Design the base of a 214 g quadcopter; everything else bolts to it. Datum: middle of the electronics stack, x right, y forward, mm.

- Four motors at (±53, ±39), each on four M2 screws on a 9 mm circle, 45° off the line to the datum. Some pilots fit motors with an 11.5 mm circle.
- Electronics: M2 on a 20 mm square at the datum; other boards use a 25.5 mm square.
- Eight body posts, M2: (±12, 58.4), (±10.7, 29), (±10.7, -24.2), (±10, -48.4).
- Two upright camera plates push in tabs of 1.5 x 3.56 at (±10.25, 34.6) and (±10.25, 52.8).
- A 2.5 mm cable tie holds a 6.3 mm capacitor near (3, -30).

150 N pressed up at any motor must leave no bend. Stay under 40 g, but price comes before the last grams. 3,000 a year.

The 150 N at a motor settles this plate. I make body and arms in one piece, 3 mm thick, with arms that widen toward the body. An arm's worst section lies 36 mm from the motor and is about 10 mm wide: 150 x 36 / (10 x 3²/6) = 360 MPa. That rules out 6061-T6, which yields near 275 MPa, and suits 7075-T6 at about 500. The body inboard, with its holes and windows, needs a test. Carbon laminate would be lighter but dearer, and price comes first.

A router cuts the outline and all openings from sheet; then the plate is tumbled and anodised. Every inner corner is rounded for the cutter. Windows take out weight along the middle and leave diagonal braces, one of which takes the cable tie. The motor holes are short radial slots, so both 9 and 11.5 mm circles fit. The four spare holes for M3 are 3.2 mm, since 3 mm, the screw's own diameter, would leave no clearance; 1.3 mm of metal remains to the nearest hole. The camera slots are 1.7 x 4 with rounded corners, on which the tabs' corners bear. The outline's lower edge has a 0.3 mm chamfer.

The part in CadQuery (millimetres):

```python
"""Bottom plate."""

import math
import cadquery as cq

MOTOR_X, MOTOR_Y = 53, 39
ARM_ANGLE = math.degrees(math.atan2(MOTOR_Y, MOTOR_X))
PLATE_T, PLATE_CHAMFER = 3, 0.3
M2_CLEAR = 2.2
STANDOFF_ROWS = [(12, 58.4), (10.7, 29), (10.7, -24.2), (10, -48.4)]
STACK_PITCH = 20
WHOOP_PITCH = 25.5  # spare pattern for 25.5 x 25.5 boards, straight and turned 45 degrees
WHOOP_R = WHOOP_PITCH / math.sqrt(2)
TAIL_STACK_Y = -31.3  # spare 20 x 20 pattern; its front screws have room only if the posts at y = -24.2 are left out
M3_STACK_Y, M3_HOLE = 5.7, 3.2  # spare 20 x 20 pattern for M3, close clearance
TAB_X = 10.25
TAB_YS = (34.6, 52.8)
TAB_SLOT_W, TAB_SLOT_L, TAB_SLOT_R = 1.7, 4, 0.55
TIE_SLOT_AT, TIE_SLOT_W, TIE_SLOT_L, TIE_SLOT_R = (9.3, -52.5), 3.6, 2.4, 0.9
MOTOR_PCD, MOTOR_PCD_WIDE, PAD_HOLE = 9, 11.5, 4.6
FAN_R, FAN_HALF_ANGLE = 13.7, 40
EYE_R = 2.5
PAD_SIDE = [(-12.5, 3.8, 18), (-5.3, 7.4, 1.5), (1.3, 5.6, 4), (8.6, 11.1, 1.6)]
PAD_KITE = [(4.8, 0, 0.6), (7.3, -1.6, 1), (11.6, 0, 0.55), (7.3, 1.6, 1)]
PAD_WINDOW = [(6.7, 2.9, 0.8), (10.9, 1.8, 0.8), (9.7, 5.4, 4), (7.2, 8.1, 0.8)]
NOSE_EDGE = [(0, 61.5, 4), (8.4, 57.9, 1.2), (10.8, 60.8, 2), (14.2, 60.8, 2.3), (14.2, 51.2, 1), (13.2, 50, 1), (13.2, 17.6, 5.8)]
WAIST_EDGE = [(15.2, 5.9, 1.8), (15.2, EYE_R, 1.8), (WHOOP_R + EYE_R, EYE_R, EYE_R)]
TAIL_EDGE = [(17, -19.6, 7), (10.9, -27.2, 3), (10.9, -30.6, 1), (9.4, -32, 1.6), (9.4, -34.6, 1.6), (10.9, -36, 1), (10.9, -38.6, 1),
             (12.4, -40, 2), (12.4, -42.6, 2), (10.2, -44.6, 1.2), (12.3, -47, 2), (12.3, -55.9, 2.6), (6.2, -55.9, 2.6),
             (6.2, -47.5, 6), (4.6, -41.6, 3), (0, -37.3, 1)]
MIDDLE_WINDOWS = [  # right halves of the windows on the centre line, nose to tail
    [(0, 57.2, 1), (6.3, 54.6, 1), (6.3, 50.2, 1), (0, 46.9, 1)],
    [(0, 40.3, 1), (5.7, 37, 1), (5.7, 30.3, 1), (0, 27.2, 1)],
    [(0, 15, 1), (7, 19.6, 1), (7, 12.3, 1), (0, 5.6, 1)],
    [(0, 3.8, 0.8), (3.8, 0, 0.8), (0, -3.8, 0.8)],
    [(0, -5.6, 1), (7, -12.3, 1), (7, -16.2, 0.8), (2, -16.2, 0.8), (0, -14.9, 2.4)],
    [(0, -20.3, 2), (1.8, -19.4, 0.8), (7, -19.4, 1), (7, -23.8, 1.5), (0, -30.6, 1)]]
SIDE_WINDOWS = [
    [(9.2, 38.5, 1), (9.2, 48.7, 1), (1.2, 43.6, 1)],
    [(8.2, 20.2, 1), (8.2, 28.2, 1), (1.2, 24.2, 0.8)],
    [(8, -40.7, 1), (8, -27.2, 1), (1.2, -33.9, 0.8)]]


def polar(r, degrees):
    return r * math.cos(math.radians(degrees)), r * math.sin(math.radians(degrees))


def outline(corners):
    """The wire around a closed run of corners (x, y, radius)."""
    spots, runs = [cq.Vector(x, y, 0) for x, y, _ in corners], []
    for k, (spot, corner) in enumerate(zip(spots, corners)):
        back, on = (spots[k - 1] - spot).normalized(), (spots[(k + 1) % len(spots)] - spot).normalized()
        half, r = back.getAngle(on) / 2, corner[2]
        reach = r / math.tan(half)
        runs.append((spot + back * reach, spot + (back + on).normalized() * (r / math.sin(half) - r), spot + on * reach))
    edges = []
    for run, following in zip(runs, runs[1:] + runs[:1]):
        edges.append(cq.Edge.makeThreePointArc(*run))
        if (following[0] - run[-1]).Length > 1e-6:
            edges.append(cq.Edge.makeLine(run[-1], following[0]))
    return cq.Wire.assembleEdges(edges)


def flipped(corners, sx=-1, sy=1):
    return [(sx * x, sy * y, r) for x, y, r in corners]


def both_sides(half):
    """A right half, from the centre line to the centre line, closed by its mirror image."""
    return half + flipped(half[-2:0:-1])


def pairs(spots):
    return [(side * x, y) for x, y in spots for side in (1, -1)]


def on_arm(corners):
    c, s = polar(1, ARM_ANGLE)
    return [(MOTOR_X + u * c - v * s, MOTOR_Y + u * s + v * c, r) for u, v, r in corners]


def rounded_slot(x, y, width, length, r):
    """The corners of a rounded rectangle centred on (x, y)."""
    w, h = width / 2, length / 2
    return [(x - w, y - h, r), (x + w, y - h, r), (x + w, y + h, r), (x - w, y + h, r)]


STANDOFFS = pairs(STANDOFF_ROWS)
STACK = pairs([(STACK_PITCH / 2, STACK_PITCH / 2), (STACK_PITCH / 2, -STACK_PITCH / 2)])
SPARE_HOLES = pairs([(WHOOP_PITCH / 2, WHOOP_PITCH / 2), (WHOOP_PITCH / 2, -WHOOP_PITCH / 2), (WHOOP_R, 0)]) + [(0, WHOOP_R), (0, -WHOOP_R)]
SPARE_HOLES += [(x, TAIL_STACK_Y + y) for x, y in STACK]
M3_HOLES = [(x, M3_STACK_Y + y) for x, y in STACK]
TAB_SLOTS = pairs([(TAB_X, y) for y in TAB_YS])
ARMS = pairs([(MOTOR_X, MOTOR_Y), (MOTOR_X, -MOTOR_Y)])

arm = on_arm(PAD_SIDE + [(FAN_R / math.cos(math.radians(FAN_HALF_ANGLE)), 0, FAN_R)] + flipped(PAD_SIDE[::-1], 1, -1))
edge = NOSE_EDGE + arm + WAIST_EDGE + flipped((arm + WAIST_EDGE)[::-1], 1, -1) + TAIL_EDGE
plate = (
    cq.Workplane("XY")
    .newObject([outline(both_sides(edge))])
    .toPending()
    .extrude(PLATE_T)
    .faces("<Z")
    .edges()
    .chamfer(PLATE_CHAMFER)
)

windows = [outline(both_sides(half)) for half in MIDDLE_WINDOWS]
windows += [outline(flipped(window, side)) for window in SIDE_WINDOWS for side in (1, -1)]
windows += [outline(rounded_slot(x, y, TAB_SLOT_W, TAB_SLOT_L, TAB_SLOT_R)) for x, y in TAB_SLOTS]
windows += [outline(rounded_slot(x, y, TIE_SLOT_W, TIE_SLOT_L, TIE_SLOT_R)) for x, y in pairs([TIE_SLOT_AT])]
plate = plate.cut(cq.Workplane("XY").newObject(windows).toPending().extrude(PLATE_T))

holes = (
    cq.Workplane("XY")
    .pushPoints(STANDOFFS + STACK + SPARE_HOLES)
    .circle(M2_CLEAR / 2)
    .pushPoints(M3_HOLES)
    .circle(M3_HOLE / 2)
    .extrude(PLATE_T)
)
plate = plate.cut(holes)

# openings of one motor pad, with the arm along +x
pad = (
    cq.Workplane("XY")
    .circle(PAD_HOLE / 2)
    .polarArray((MOTOR_PCD + MOTOR_PCD_WIDE) / 4, 45, 360, 4)
    .slot2D((MOTOR_PCD_WIDE - MOTOR_PCD) / 2 + M2_CLEAR, M2_CLEAR)
    .newObject([outline(PAD_KITE), outline(PAD_WINDOW), outline(flipped(PAD_WINDOW, 1, -1))])
    .toPending()
    .extrude(PLATE_T)
)
for x, y in ARMS:
    plate = plate.cut(pad.rotate((0, 0, 0), (0, 0, 1), math.degrees(math.atan2(y, x))).translate((x, y, 0)))

result = plate
```
